Beside the operator panel of a warehouse vehicle, the black ABS hood has a flat slanted facet that hands and shoes scuff, and it needs a hard, smooth cover, 300 a year. Measured on the facet from the panel's lower corner, first away from the panel and then upward, its corners lie at (3, −5), (60, 84), (54, 95), (0, 113) and (0, −5) mm, the panel's front edge stands close along the first axis's zero, and the cover bears no load beyond rubbing and wiping.

The facet is flat and carries no load, so a thin flat plate bonded to it is enough. I choose acrylic, which is harder than the ABS beneath, can be wiped clean, and leaves the laser with smooth edges. At 1.5 mm it stands up little and needs no recess in the hood.

The outline follows the facet as a four-sided plate, but stays inside it. Along the front edge it keeps about 5 mm, along the top 3 to 4 mm, and beside the panel 9 mm, so that a hand can lift the panel out without catching the plate. At the outer tip, where the facet is narrow and a blow would chip it, the plate ends about 11 mm early.

All four corners have a 2 mm radius, since sharp acrylic corners crack and catch on cloth. There are no holes, because the bond holds the whole face.

The model, in build123d:

```python
"""Left shield, seen from outside, with its bonded face at z = 0. The origin is the panel's lower corner; x runs toward the panel, so distances away from it are negative."""

from build123d import *

SHIELD = ((9, 14), (50, 79), (41, 96), (11, 105))
SHIELD_T = 1.5


def outline(points, plane=Plane.XY):
    """A polygon; a third number rounds that corner."""
    corners = [p[:2] for p in points]
    turning = sum(a[0] * b[1] - a[1] * b[0] for a, b in zip(corners, corners[1:] + corners[:1]))
    with BuildSketch(plane) as sketch:
        Polygon(*(corners if turning > 0 else corners[::-1]), align=None)
        for x, y, r in (p for p in points if len(p) == 3):
            fillet(sketch.vertices().sort_by_distance((x, y, 0))[0], r)
    return sketch.sketch


s = -1

with BuildPart() as plate:
    extrude(outline([(s * u, v, 2) for u, v in SHIELD]), SHIELD_T)

result = plate.part
```
